Fingers lift the hot lid of a moka pot by this piece, to look at the coffee during brewing. It stands on a small flat, 14 mm over corners, on top of the lid; a 3.5 × 13 mm tapping screw, with a cutting flute at its tip so that it doesn't crack brittle plastics, comes up through 3 mm of lid at its centre and must hold it without showing. The lid reaches about 110 °C, wet fingers pull with a few newtons, and 200,000 knobs are needed each year.

Phenolic keeps its shape at 110 °C and conducts little heat, so the knob is one solid moulding. It is 18 mm across and 18.5 mm high, which keeps the fingers above the lid. It is widest at the top and draws in to a 10 mm foot, so wet fingers can pull under the wider part, and the foot stays within the lid's flat.

Two flats, 15 mm apart at the top, give finger and thumb a place to pinch. Sides and flats have 1° of draft, and the mould parts just under the rounded top edge.

The screw reaches 10 mm into the knob. The pilot hole is 3 mm wide and 11.5 mm deep, so the tip never touches its end. The hole widens slightly toward its mouth to release the core pin.

The part in CadQuery (millimetres):

```python
"""Knob."""

from math import radians, tan
import cadquery as cq

DRAFT = 1
KNOB_D, KNOB_H, KNOB_BALL_Z, KNOB_FOOT_D = 18, 18.5, 7.5, 10
KNOB_FLATS, KNOB_BLEND_R, KNOB_EDGE_R = 15, 2, 0.5
PILOT_D, PILOT_DEPTH = 3, 11.5


def slope(angle):
    return tan(radians(angle))


r, grip_h = KNOB_D / 2, KNOB_H - KNOB_BALL_Z
knob = (
    cq.Workplane("XZ")
    .moveTo(r, KNOB_H)
    .lineTo(r - grip_h * slope(DRAFT), KNOB_BALL_Z)
    .tangentArcPoint((KNOB_FOOT_D / 2, 0), relative=False)
    .lineTo(0, 0)
    .lineTo(0, KNOB_H)
    .close()
    .revolve(360, (0, 0, 0), (0, 1, 0))
)

top_y = KNOB_FLATS / 2
foot_y = top_y - KNOB_H * slope(DRAFT)
flats = (
    cq.Workplane("YZ")
    .polyline([(-foot_y, 0), (foot_y, 0), (top_y, KNOB_H), (-top_y, KNOB_H)])
    .close()
    .extrude(KNOB_D, both=True)
)
knob = knob.intersect(flats)
knob = knob.faces("<Y or >Y").edges("not >Z").fillet(KNOB_BLEND_R)
knob = knob.faces(">Z").edges().fillet(KNOB_EDGE_R)

pilot = cq.Solid.makeCone(PILOT_D / 2 + PILOT_DEPTH * slope(DRAFT / 2), PILOT_D / 2, PILOT_DEPTH)
result = knob.cut(cq.Workplane(obj=pilot))
```
